This link guides the top of a walking toy's leg. It swings by up to 50° on a fixed stud, 3.2 mm across, with two 1.8 mm lugs that stand 1.65 mm off its axis and begin 3.3 mm above the plate. The leg's hip is 27.5 mm away and one layer further out, 3.05 mm from centre to centre; there the leg is 2.8 mm thick and has a 3.45 mm eye with two 2.05 mm notches, also 1.65 mm off the axis. A stalled motor with the leg held in mid-stride puts 20 N along the link, push or pull. No lubricant is used, children do the assembly by hand, and 800,000 are wanted each year.

I copy the notched eye at the fixed end and mould a lugged stud at the hip, so neither joint needs a loose pin. Both ends are 2.8 mm thick and 7.4 mm across, and the eye has 0.25 mm of play on its stud.

The leg lies 3.05 mm to one side, so 20 N also bends the link: 20 × 3.05 = 61 N mm. At the ends, 7 mm wide and 2 mm thick, this gives 61 / 4.7 = 13 MPa. The stud's foot, narrowed to 2.5 mm by the lug windows, sees 20 × 1.65 / 2.7 = 12 MPa. Both are well within ABS. The blade bows out to 9.2 mm in the middle.

Injection moulding gives stud, lugs and eye in one shot. The lugs would need slides, but two windows through the link let the core reach their undersides. The stud tapers slightly to leave the mould.

The model, in FreeCAD:

```python
"""Upper rocker. Eye at the origin, hip stud at the far end."""

import math
import FreeCAD as App
import Part
from FreeCAD import Vector

DRAFT, DEEP_DRAFT = 1, 0.6
PLAY = 0.25  # in moulded pivots, across and along
LEAD = 0.3  # lead-in chamfers
EDGE = 0.3  # rounded edges
UPPER_L = 27.5
BLADE_T, EYE_T = 2, 2.8
UPPER_W = (7, 9.2)
EYE_D = 7.4
LAYER = EYE_T + PLAY  # from one link to the next
STUD_D = 3.2
LUG_D, LUG_AT, LUG_T = 1.8, 1.65, 1.1
LUG_WINDOW_D, LUG_WINDOW_FLAT = 2.3, 1.25  # lets the mould's core reach the underside of a lug


def pair(shape):
    """The shape and its half turn about Z."""
    return Part.makeCompound([shape, shape.rotated(Vector(0, 0, 0), Vector(0, 0, 1), 180)])


def keyhole():
    """Runs through an eye about z = 0."""
    hole = Part.makeCylinder((STUD_D + PLAY) / 2, 2 * EYE_T, Vector(0, 0, -EYE_T))
    lug = Part.makeCylinder((LUG_D + PLAY) / 2, 2 * EYE_T, Vector(-LUG_AT, 0, -EYE_T))
    return hole.fuse(pair(lug)).removeSplitter()


def lug_windows(depth):
    """From so far under the stud's foot up to its lugs."""
    top = LAYER + PLAY
    height = depth + top
    inset = height * math.tan(math.radians(DEEP_DRAFT))
    radius = LUG_WINDOW_D / 2
    window = Part.makeCone(radius, radius - inset, height, Vector(-LUG_AT, 0, -depth))
    flat = LUG_WINDOW_FLAT
    middle = Part.Face(Part.makePolygon([
        Vector(-flat, -STUD_D, -depth),
        Vector(flat, -STUD_D, -depth),
        Vector(flat + inset, -STUD_D, top),
        Vector(-flat - inset, -STUD_D, top),
        Vector(-flat, -STUD_D, -depth),
    ])).extrude(Vector(0, 2 * STUD_D, 0))
    return pair(window.cut(middle))


def post(diameter, height, lead=0.0, draft=DEEP_DRAFT):
    """Stands on z = 0 and narrows toward its top, which may have a lead-in."""
    top = diameter / 2 - height * math.tan(math.radians(draft))
    points = [Vector(0, 0, 0), Vector(diameter / 2, 0, 0)]
    if lead:
        points.append(Vector(top, 0, height - lead))
    points += [Vector(top - lead, 0, height), Vector(0, 0, height), Vector(0, 0, 0)]
    profile = Part.Face(Part.makePolygon(points))
    return profile.revolve(Vector(0, 0, 0), Vector(0, 0, 1), 360)


def bayonet_stud():
    """Stands on z = 0 and holds one eye."""
    stud = post(STUD_D + 0.04, LAYER + PLAY + LUG_T + LEAD, LEAD - 0.05)
    lug = Part.makeCylinder(LUG_D / 2, LUG_T, Vector(-LUG_AT, 0, LAYER + PLAY))
    return stud.fuse(pair(lug))


def boss(diameter, thickness=EYE_T):
    """A drafted disc about z = 0, with rounded edges."""
    half = post(diameter, thickness / 2, draft=DRAFT)
    disc = half.fuse(half.rotated(Vector(0, 0, 0), Vector(1, 0, 0), 180))
    rims = [e for e in disc.Edges if abs(abs(e.CenterOfMass.z) - thickness / 2) < 1e-5]
    return disc.makeFillet(EDGE, rims)


def bowed_blade(length, widths):
    """From the origin along +X, widest in the middle."""
    end, middle = widths[0] / 2, widths[1] / 2
    bow = middle - end
    radius = ((length / 2) ** 2 + bow ** 2) / (2 * bow)
    # each long side is part of the rim of a large disc
    disc = boss(2 * radius, BLADE_T)
    blade = Part.makeBox(length, 4 * middle, 2 * BLADE_T, Vector(0, -2 * middle, -BLADE_T))
    for side in (-1, 1):
        blade = blade.common(disc.translated(Vector(length / 2, side * (middle - radius), 0)))
    return blade


rocker = bowed_blade(UPPER_L, UPPER_W)
for x in (0, UPPER_L):
    rocker = rocker.fuse(boss(EYE_D).translated(Vector(x, 0, 0)))
rocker = rocker.cut(keyhole())
stud_foot = Vector(UPPER_L, 0, EYE_T / 2)
rocker = rocker.fuse(bayonet_stud().translated(stud_foot))
rocker = rocker.cut(lug_windows(EYE_T).translated(stud_foot))

result = rocker.removeSplitter()
Part.show(result)
```
